This is the lower half of a small hovercraft's hull. With the fan off, the hull must float 11 kg without ever filling.

Take the centre of the underside as datum, x forward. A plywood plate, 764 × 394 mm with 10 mm corners, is glued below. A foam slab is glued on top at z = 42 mm. It has a vertical fan duct of 210 mm bore and 10 mm wall at the centre, and an open channel 190 mm wide to each end.

The fan blows down the duct. Its air has to pass under the duct's wall and up into both channels, then leaves the skirt's bag by 8,240 mm² of holes. Water that falls down the duct must drain out to both sides.

Twelve M4 rods pass through at (±325, ±175), (±255, ±175) and (±325, ±105). Keep it light. We build three a year.

Rigid foam floats even when it is damaged, and at three a year it can be routed from a slab without a mould. The outline follows the plate, 764 × 394 mm, and the thickness is the 42 mm between the neighbours.

From above I rout a dish 290 × 210 mm and 30 mm deep. It reaches 30 mm beyond the duct's wall at each end, so the air can turn up into the channels. The two ways under the wall have about 2 × 185 × 30 = 11,000 mm², more than the holes that the air leaves by. A gutter 20 mm wide crosses the slab at the dish's depth and drains it to both sides.

From below, 22 cells take out about two thirds of the remaining foam. The plate closes them, so they displace water as solid foam would. Skins are 4 mm, and the ribs between cells at least 6 mm. The rods have 6 mm holes that pass between the cells with 5 mm of foam around them.

The model, in CadQuery:

```python
"""Float. The lower foam slab. The bottom plate closes its cells; what falls into the dish runs out by the gutters, through the bag."""

import cadquery as cq

BOTTOM_L = 764
BOTTOM_W = 394
BOTTOM_R = 10
FLOAT_T = 42
DISH_L, DISH_W, DISH_R, DISH_DEPTH, GUTTER_W = 290, 210, 70, 30, 20  # under the fan; its gutters drain it to both sides
CORE_HOLE = 6
CELL_R, CELL_SKIN = 12, 4
FLOAT_CELLS = [(16, 147, 111, 191), (153, 247, 81, 191), (253, 317, 81, 167), (333, 376, 81, 191), (151, 260, -75, 75), (266, 376, -75, 75)]
UNDER_DISH = [(3, 145, -72, 72)]
HULL_BOLT_SPREAD = 35
POST_X = 290
POST_Y = 140
UP = (True, True, False)
CORNERS = [(1, -1), (1, 1), (-1, -1), (-1, 1)]


def slab(length, width, radius, height, z=0):
    """A rounded rectangle at height z."""
    return cq.Workplane("XY", origin=(0, 0, z)).box(length, width, height, centered=UP).edges("|Z").fillet(radius)


HULL_BOLTS = [(sx * (POST_X + i * HULL_BOLT_SPREAD), sy * (POST_Y + j * HULL_BOLT_SPREAD)) for sx, sy in CORNERS for i, j in ((1, 1), (-1, 1), (1, -1))]


def all_round(cell, height):
    """Mirrored into all four quarters."""
    x0, x1, y0, y1 = cell
    spots = [(sx * (x0 + x1) / 2, sy * (y0 + y1) / 2) for sx, sy in CORNERS if sy > 0 or y0 > 0]
    return cq.Workplane("XY").pushPoints(spots).rect(x1 - x0, y1 - y0).extrude(height).edges("|Z").fillet(CELL_R)


raft = slab(BOTTOM_L, BOTTOM_W, BOTTOM_R, FLOAT_T)
for cell in FLOAT_CELLS:
    raft = raft.cut(all_round(cell, FLOAT_T - CELL_SKIN))
for cell in UNDER_DISH:
    raft = raft.cut(all_round(cell, FLOAT_T - DISH_DEPTH - CELL_SKIN))

dish = slab(DISH_L, DISH_W, DISH_R, DISH_DEPTH, FLOAT_T - DISH_DEPTH)
gutters = cq.Workplane("XY", origin=(0, 0, FLOAT_T - DISH_DEPTH)).box(GUTTER_W, BOTTOM_W, DISH_DEPTH, centered=UP)
raft = raft.cut(dish.union(gutters))

bolts = cq.Workplane("XY").pushPoints(HULL_BOLTS).circle(CORE_HOLE / 2).extrude(FLOAT_T)
result = raft.cut(bolts)
```
